Design the outside wall of a ring-shaped reservoir that feeds buffer to an electrophoresis cell.

- It is cemented upright on a flat acrylic disc of 177.8 mm diameter, and must not overhang it.
- Inside it, concentric, stands a wall of 114.3 mm outside diameter and 101.6 mm height. A post of 19 mm diameter also stands in the ring, 72.7 mm from the axis.
- The ring must hold at least 800 ml without spilling.
- Two soft lines, 6.4 and 3.2 mm outside, leave the cell over this wall under a closed lid, on the side opposite the post.
- The user reads the buffer level through it.
- Water-based buffer up to 50 °C, detergent and dilute bleach.
- Yearly need: 300.

A length of cast acrylic tube does this job with no tooling: 177.8 mm outside, 4.8 mm wall, sawn and faced to 108 mm. Water pressure is no issue, as 100 mm of buffer stresses the wall to about 0.02 MPa. The lower end is faced flat because it is butt-cemented to the disc.

The lines need a way out, so one slot is milled in the rim, 9.5 mm wide and 25 mm deep with a round end. The two lines lie in it one above the other. The slot sets the spill level, 83 mm above the floor. Between this tube's 168.2 mm bore and the inner wall there are 11,960 mm², so the ring holds 0.99 litre to that level, or 0.97 with the post in it. The upper rim has 0.5 mm chamfers for the hands that lift the vessel.

The part in OpenSCAD (millimetres):

```openscad
// Outer wall.

$fn = 360;

EDGE = 0.5;
OUTER_D = 177.8;
OUTER_T = 4.8;
OUTER_H = 108;
NOTCH_W = 9.5;
NOTCH_H = 25;

module wall(d, thickness, height) {
    r = d / 2;
    bore_r = r - thickness;
    rotate_extrude()
        polygon([
            [bore_r, 0],
            [r, 0],
            [r, height - EDGE],
            [r - EDGE, height],
            [bore_r + EDGE, height],
            [bore_r, height - EDGE]
        ]);
}

module slot(length, width) {
    hull()
        for (s = [-1, 1])
            translate([0, s * (length - width) / 2])
                circle(d = width);
}

difference() {
    wall(OUTER_D, OUTER_T, OUTER_H);

    // the outgoing lines pass under the lid here
    translate([0, 0, OUTER_H])
        rotate([90, 0, 90])
            linear_extrude(height = OUTER_D)
                slot(2 * NOTCH_H, NOTCH_W);
}
```
